The front corner of a ball launcher faces the player, so this cover gets hit. Datum: swivel axis (x rearward), court (z), body's middle plane.
- Load: a 58 g ball at 100 km/h, 22 J, anywhere on the front.
- Body outline: nose at x = -192, flat side 122.5 mm from the middle.
- Launch slot's frame: its edge is 56 mm from the middle.
- Side cover: stops 0.2 mm short of a line through (109, 26), (109, 82), (-42, 82), (-77, 118), (-77, 295). Its tabs are 2.5 mm thick and have 3.4 mm holes, with their outer faces 112 mm from the middle, at (-86, 135), (-86, 205), (-86, 275), (0, 73), (92, 73).
- Top cover: stops 0.2 mm short of a line from (-200, 278) to (-76, 295).
- Bottom tray's lip: 62 mm from the middle at z = 26, 54 at 55.5.
- No screws visible from outside.
- Sun and rain; 4,000 a year.

Impact decides the material: I mould it in polycarbonate, which dents or flexes where stiffer plastics crack. It must be a UV-stabilised grade, as the sun turns plain polycarbonate yellow and brittle. The wall is 2.5 mm, or 3.3 along the band at the foot of the tall piece, and gets up to 14% thicker where it curves round the nose. The front edge beside the slot has no screws, so whether it takes 22 J there is to be tested.

The outline is an L: a tall piece beside the slot and a low strip back along the foot. Both come from the neighbours' edges, with a 0.4 mm seam, and 0.8 beside the slot, so that tolerances and heat don't make the covers press on each other. The lower front corner is cut to the tray's lip.

Five bosses, 6.6 mm across, stand on the inside of the flat side. Thread-forming screws, 9.5 mm long, come through the side cover's tabs from within and bite 7 mm, and the outside stays plain. All five point the same way, as the mould opens.

Beside the slot the curve runs into a flat. Along the foot of the tall piece a band stands 0.8 mm proud; it ends at x = -77, and the low strip behind it is plain.

CAD program (CadQuery, mm):

```python
"""Near cheek."""

from math import radians, tan
import cadquery as cq

WALL, DRAFT, SEAM = 2.5, 1, 0.4
PILOT = 2.3
BOSS_D = 6.6
SKIN_ROWS = [(20, -192, -72, 112, 202, 122.5), (60, -191.5, -72, 117, 213, 122.5), (110, -190.5, -72, 117, 211, 122.5),
             (220, -188.5, -72, 112, 202, 122.5), (290, -186.5, -72, 111, 200, 121.8), (350, -181.5, -74, 110, 198, 120.9),
             (390, -171, -80, 110, 196.5, 120.3), (420, -158, -88, 110, 195, 119.85), (436, -153, -91, 110, 194, 119.6),
             (452, -151, -92, 110, 193, 119.35)]
SIDE_Y = 122.5
SKIRT_Z = 26
SHOULDER_SEAM = [(-200, 278), (-76, 295), (-58, 305), (-29, 337), (-9, 342), (110, 361), (144, 371), (147, 420), (230, 420)]
CHEEK_SEAM = [(109, SKIRT_Z), (109, 82), (-42, 82), (-77, 118), (-77, 294.9)]
CHEEK_TABS = [(-86, 135), (-86, 205), (-86, 275)]
TAIL_TABS = [(0, 73), (92, 73)]
TAB_Y = 112
SLOT_HALF = 56
PAD, PAD_X, PAD_BLEND = [(40, 62), (76, 96), (76, 176), (40, 210)], -187.6, 16  # flat beside the slot, on each cheek
BAND_TOP, BAND_PROUD = 52, 0.8  # along the foot, from the slot back to x = -77
LIP = [(-62, SKIRT_Z), (62, SKIRT_Z), (54, 55.5), (-54, 55.5)]


def grown(points, by):
    """An outline with all its edges moved outward."""
    out = []
    for a, b, c in zip(points[-1:] + points[:-1], points, points[1:] + points[:1]):
        m, n = (cq.Vector(q[1] - p[1], p[0] - q[0]).normalized() for p, q in ((a, b), (b, c)))
        move = (m + n) * (by / (1 + m.dot(n)))
        out.append((b[0] + move.x, b[1] + move.y))
    return out


def side(y):
    """The plane at y, with coordinates x and z; it faces -y."""
    return cq.Workplane("XZ", origin=(0, y, 0))


def across(x):
    """The plane at x, with coordinates y and z; it faces +x."""
    return cq.Workplane("YZ", origin=(x, 0, 0))


def shape_of(points, r):
    """A sketch of an outline; r rounds all corners."""
    return cq.Sketch().polygon(points + points[:1]).vertices().fillet(r)


def skin_row(z, inset=0):
    """Plan sizes of the skin at a height, on curves through the rows that never overshoot them."""
    rates = [[(v - u) / (b[0] - a[0]) for u, v in zip(a, b)] for a, b in zip(SKIN_ROWS, SKIN_ROWS[1:])]
    slopes = [rates[0], *([2 * p * q / (p + q) if p * q > 0 else 0 for p, q in zip(a, b)] for a, b in zip(rates, rates[1:])), rates[-1]]
    k = max(i for i, row in enumerate(SKIN_ROWS[:-1]) if row[0] <= z)
    h = SKIN_ROWS[k + 1][0] - SKIN_ROWS[k][0]
    t = (z - SKIN_ROWS[k][0]) / h
    _, front, start, end, rear, half = [(1 + 2 * t) * (1 - t) ** 2 * a + t * (1 - t) ** 2 * h * p + t * t * (3 - 2 * t) * b + t * t * (t - 1) * h * q
                                        for a, b, p, q in zip(SKIN_ROWS[k], SKIN_ROWS[k + 1], slopes[k], slopes[k + 1])]
    return front + inset, start, end, rear - inset, half - inset


def corner_poles(front, start, end, rear, half):
    """Control points of the front and the rear corner; the rear leans in from the middle for draft."""
    a, b = start - front, rear - end
    return ([(front, 0), (front, 0.45 * half), (front, 0.72 * half), (front + 0.22 * a, half), (front + 0.55 * a, half), (start, half)],
            [(end, half), (end + 0.45 * b, half), (end + 0.8 * b, half), (rear - 2, 0.68 * half), (rear - 1.3, 0.42 * half), (rear, 0)])


def plan(z, sizes):
    nose, tail = corner_poles(*sizes)
    edges = []
    for s in (1, -1):
        a, b = ([cq.Vector(x, s * y, z) for x, y in poles] for poles in (nose, tail))
        runs = [a, [a[-1], b[0]], b]
        edges += [cq.Edge.makeBezier(run[::s]) if len(run) > 2 else cq.Edge.makeLine(*run[::s]) for run in runs[::s]]
    return cq.Wire.assembleEdges(edges)


def skin(inset=0):
    low, high, steps = SKIN_ROWS[0][0], SKIN_ROWS[-1][0], 24
    rows = [low + (high - low) * k / steps for k in range(steps + 1)]
    return cq.Workplane(obj=cq.Solid.makeLoft([plan(z, skin_row(z, inset)) for z in rows]))


def cheek_form(inset):
    """The skin with the flat beside the slot, moved in by inset; only the outside, with no inset, has the band at the foot."""
    flat = cq.Plane(origin=(PAD_X - 0.03 * SLOT_HALF, 0, 0), xDir=(0.03, -1, 0), normal=(-1, -0.03, 0))
    pad = [shape_of(grown(PAD, by - inset / 2), 6 + by).moved(cq.Location((0, 0, -inset - back)))
           for back, by in ((0, 0), (1.5 * PAD_BLEND, PAD_BLEND))]
    form = skin(inset).union(cq.Workplane(flat).placeSketch(*pad).loft(ruled=True))
    if not inset:
        ramp = [(-200, SKIN_ROWS[0][0]), (CHEEK_SEAM[-1][0], SKIN_ROWS[0][0]), (CHEEK_SEAM[-1][0], BAND_TOP - 3), (-200, BAND_TOP)]
        form = form.union(skin(-BAND_PROUD).intersect(side(-SLOT_HALF).polyline(ramp).close().extrude(100)))
    return form


def make_near_cheek():
    region = grown([(-200, SKIRT_Z - SEAM / 2), (CHEEK_SEAM[0][0], SKIRT_Z - SEAM / 2)] + CHEEK_SEAM[1:] + SHOULDER_SEAM[:1], -SEAM / 2)
    tabs = CHEEK_TABS + TAIL_TABS
    length = SIDE_Y - 2 - TAB_Y
    boss = cq.Solid.makeCone(BOSS_D / 2, BOSS_D / 2 - length * tan(radians(DRAFT)), length,
                             cq.Vector(0, 0, 0), cq.Vector(0, 0, -1))
    bosses = side(-(SIDE_Y - 2)).pushPoints(tabs).eachpoint(lambda loc: boss.moved(loc), useLocalCoordinates=True)
    pilots = side(-TAB_Y).pushPoints(tabs).circle(PILOT / 2).extrude(SIDE_Y - WALL - 0.3 - TAB_Y)
    return (
        cheek_form(0)
        .cut(cheek_form(WALL))
        .intersect(side(-SLOT_HALF - SEAM - 0.4).polyline(region).close().extrude(100))
        .cut(across(-200).polyline(grown(LIP, SEAM)).close().extrude(30))
        .union(bosses)
        .cut(pilots)
    )


result = make_near_cheek()
```
